Around the outer hub of a rover's wheel lies a separate guard ring, and ice or rocks can catch its inner edge and pull it outward. Two parts on opposite sides of each wheel hold that edge to the hub, which makes eight a year. Hub and ring have flush front faces there: the hub's runs from 152 to 183.7 mm radius, the ring's from 184 mm outward. Inside 152 mm the hub stands 8 mm proud. The hub offers three M8 threads in a straight row 36 mm apart, square to the radius, the middle one at 168 mm. The ring's own screws are at 243 mm radius and must stay free. The part carries no running load, and lives in snow at −40 °C.

Because both faces are flush, a flat plate across the joint is enough. It is laser-cut from 8 mm 6061 and anodised, with no bends or machining.

From the row of screws it reaches 34 mm outward, to 202 mm radius at the middle, and so laps 18 mm over the ring. Inward it reaches 12 mm, to 156 mm, which keeps its straight edge 4 mm off the hub's raised centre. At 8 mm thick it stands level with that centre.

Three 9 mm holes take the M8 screws. The plate is 110 mm long at its inner edge and 124 mm at its outer one, so about 16 mm of metal remains beyond each end hole. Corners of 4 mm radius leave no sharp points for ice or gloves.

The model, in FreeCAD:

```python
"""Ring cleat. Its origin is the middle screw hole, 168 mm from the wheel's axis, on the face that lies on hub and ring; X points away from that axis, Z away from the hub."""

import FreeCAD as App
import Part
from FreeCAD import Vector

RING_T = 8
CLEAT_PITCH = 36
CLEAR = {3: 3.4, 4: 4.5, 5: 5.5, 6: 6.6, 8: 9, 10: 11, 12: 13.5}


def make_ring_cleat():
    corners = [(-12, -55), (34, -62), (34, 62), (-12, 55)]
    points = [Vector(x, y, 0) for x, y in corners]
    outline = Part.Face(Part.makePolygon(points + points[:1]))
    cleat = outline.extrude(Vector(0, 0, RING_T))
    upright = [e for e in cleat.Edges if e.BoundBox.ZLength > RING_T / 2]
    cleat = cleat.makeFillet(4, upright)
    for y in (-CLEAT_PITCH, 0, CLEAT_PITCH):
        cleat = cleat.cut(Part.makeCylinder(CLEAR[8] / 2, RING_T + 2, Vector(0, y, -1)))
    return cleat


result = make_ring_cleat()
Part.show(result)
```
